- First gear of a servo's reduction, on the motor shaft. Datum: motor face.
- Shaft: 1.5 mm, 1.3 mm across its flat. The flat runs from 1.2 to 3.0 mm above the face. The motor's nose ends at 1.0 mm.
- Drives a steel wheel at 16:3. The wheel has 48 teeth of module 0.3, 20°, shift −0.5, at 8.55 mm centres, and lies 2.0 to 2.8 mm above the face.
- Turns inside a 3.9 mm bore that is open toward the wheel.
- 13.9 mN·m at stall, 29,000 rpm free, both directions, greased.
- The motor's small bearings can't take a pressing force.
- 3,000 a year.

The ratio gives nine teeth, few enough for the hob to undercut them. A shift of +0.5 prevents that and matches the wheel.

The teeth carry 13.9 / 1.35 = 10.3 N, which is little, but at 29,000 rpm they must resist wear. The pinion is turned from 16MnCr5, broached, hobbed and hardened.

The hole is D-shaped and 0.025 mm larger than the shaft, for retaining compound. It slides on without force, and the flat carries the torque. The rim between hole and tooth root is 0.36 mm, too thin to trust with a press fit.

The tips are turned down from 3.6 to 3.5 mm, which leaves 0.2 mm of air in the bore. Its length of 1.8 mm uses the whole flat.

The model, in build123d:

```python
"""Motor pinion. It slides on the flatted shaft, so neither its rim nor the motor's bearings take a press.

Origin on its lower end, 1.2 mm above the motor face."""

import math
from build123d import *

BOND_GAP = 0.025  # for retaining compound
STAGE_1 = (0.3, 9, 48, 0.5)
BACKLASH = 0.008
PRESSURE_ANGLE = 20


def pinion_of(stage):
    return stage[0], stage[1], stage[3]


def tip_d(module, teeth, shift):
    return module * (teeth + 2 + 2 * shift)


MOTOR_PINION_L = 1.8
MOTOR_PINION_D = 3.5
MOTOR_SHAFT_D = 1.5
MOTOR_FLAT = 1.3  # across the flat of the shaft, which drives the pinion; the pinion stops on its end


def toothed(module, teeth, shift, thinning=BACKLASH, outer=None, root=None):
    """Involute teeth, the first on +x; outer and root are diameters that cut them short."""
    alpha = math.radians(PRESSURE_ANGLE)
    base = module * teeth / 2 * math.cos(alpha)
    high = (outer or tip_d(module, teeth, shift)) / 2
    low = (root or module * (teeth - 2.5 + 2 * shift)) / 2
    start = max(low, base)
    thickness = module * (math.pi / 2 + 2 * shift * math.tan(alpha)) - thinning

    def point(radius, side, tooth=0):
        roll = math.acos(base / max(radius, base))
        half = thickness / (module * teeth) + math.tan(alpha) - alpha - math.tan(roll) + roll
        turn = 2 * math.pi * tooth / teeth + side * half
        return radius * math.cos(turn), radius * math.sin(turn)

    with BuildLine() as tooth:
        for side in (-1, 1):
            ThreePointArc(*(point(r, side) for r in (start, (start + high) / 2, high)))
            if start > low:
                Line(point(low, side), point(start, side))
        RadiusArc(point(high, -1), point(high, 1), -high)
        RadiusArc(point(low, 1), point(low, -1, tooth=1), -low)
    with BuildSketch() as gear:
        make_face([place * edge for place in PolarLocations(0, teeth) for edge in tooth.edges()])
    return gear.sketch


def motor_shaft_outline(gap=0.0):
    """The end of the motor's shaft, with its flat toward +x."""
    with BuildSketch() as outline:
        Circle((MOTOR_SHAFT_D + gap) / 2)
        with Locations((MOTOR_FLAT - (MOTOR_SHAFT_D - gap) / 2, 0)):
            Rectangle(MOTOR_SHAFT_D, 2 * MOTOR_SHAFT_D, align=(Align.MIN, Align.CENTER), mode=Mode.SUBTRACT)
    return outline.sketch


with BuildPart() as gear:
    extrude(toothed(*pinion_of(STAGE_1), outer=MOTOR_PINION_D), amount=MOTOR_PINION_L)
    extrude(motor_shaft_outline(BOND_GAP), amount=MOTOR_PINION_L, mode=Mode.SUBTRACT)

result = gear.part
```
